Each side of a robot's wrist fork has an open belt bay that must be closed. Datum: the wrist axis, on the fork's side face, x toward the elbow.

The face is a machined rim only 9 mm wide. Its outline is symmetrical about x: a 77 mm radius round the wrist axis, running back to x = 445 with 45 mm corners, 154 mm high throughout. Fifteen M4 threads lie on the middle of the rim, at most 95 mm apart. A gasket takes up 1 mm. Inside, the pulleys' end screws stand 10 mm out of the face, and the belts run just below them. The fork works between beams, so keep the cover low: under 20 mm. It will be scraped and hosed, and it comes off to change a belt. Two on each arm, 1,600 a year.

The outline is symmetrical, so one casting serves both sides and the 1,600 a year share one pattern. Flat plate cannot clear the pulley screws, so the cover is a shallow tray in sand-cast A356.

It is 15 mm high. With a 4 mm roof and the gasket, the inside is 12 mm above the fork's face, which clears the screw heads by 2 mm. The top edge has a 9 mm radius, so beams slide off it.

The fork's rim is narrow, and its threads lie only 4.5 mm from the edge. I make the cover's rim 12 mm wide and sink a 10 mm pocket at each screw, open to the side. The M4 heads then bear on 4 mm of metal and stay within the cover's height, out of the way of scrapes. The rim is faced after casting to seal on the gasket. Drafted walls let the tray leave its mould.

The part in CadQuery (millimetres):

```python
"""Side cover."""

import math
import cadquery as cq

STOCK = 3
DRAFT = 1.5
GASKET = 1
CLEARANCE = {3: 3.4, 4: 4.5, 5: 5.5, 6: 6.6, 8: 9, 10: 11, 12: 13.5, 16: 18}

FORK_R, FORK_LONG, FORK_CORNER = 77, 445, 45
HIGH, WALL, RIM, EDGE, SCALLOP = 15, 4, 12, 9, 10
SCREW_M, SCREW_GRIP = 4, 5


def polar(r, angle):
    return r * math.cos(math.radians(angle)), r * math.sin(math.radians(angle))


def grid(xs, ys):
    return [(x, y) for x in xs for y in ys]


SCREW_SPOTS = [
    *(polar(72.5, a) for a in (115, 160, 200, 245)),
    *grid((30, 115, 205, 300, 390), (-72.5, 72.5)),
    (440.5, 0),
]


def side_outline(z, inset=0):
    """The fork and its covers seen from the side."""
    x, y = FORK_LONG - FORK_CORNER, FORK_R - FORK_CORNER
    r, end = FORK_R - inset, FORK_LONG - inset
    return (
        cq.Workplane("XY", origin=(0, 0, z))
        .moveTo(0, -r)
        .lineTo(x, -r)
        .tangentArcPoint((end, -y), relative=False)
        .lineTo(end, y)
        .tangentArcPoint((x, r), relative=False)
        .lineTo(0, r)
        .threePointArc((-r, 0), (0, -r))
        .close()
    )


def make_side_cover():
    skin = (
        side_outline(GASKET - STOCK)
        .extrude(HIGH + STOCK, taper=DRAFT)
        .faces(">Z").edges().fillet(EDGE)
    )
    room = (
        side_outline(GASKET - STOCK, RIM)
        .extrude(HIGH + STOCK - WALL, taper=DRAFT)
        .faces(">Z").edges().fillet(WALL)
    )
    stock = side_outline(GASKET, -5).extrude(-STOCK)

    # Clearance holes ahead of the joint face, counterbored above the heads' seats
    clearance = (
        cq.Workplane("XY")
        .pushPoints(SCREW_SPOTS)
        .circle(CLEARANCE[SCREW_M] / 2)
        .extrude(SCREW_GRIP)
    )
    scallops = (
        cq.Workplane("XY", origin=(0, 0, SCREW_GRIP))
        .pushPoints(SCREW_SPOTS)
        .circle(SCALLOP / 2)
        .extrude(HIGH)
    )
    return skin.cut(room).cut(stock).cut(clearance).cut(scallops)


result = make_side_cover()
```
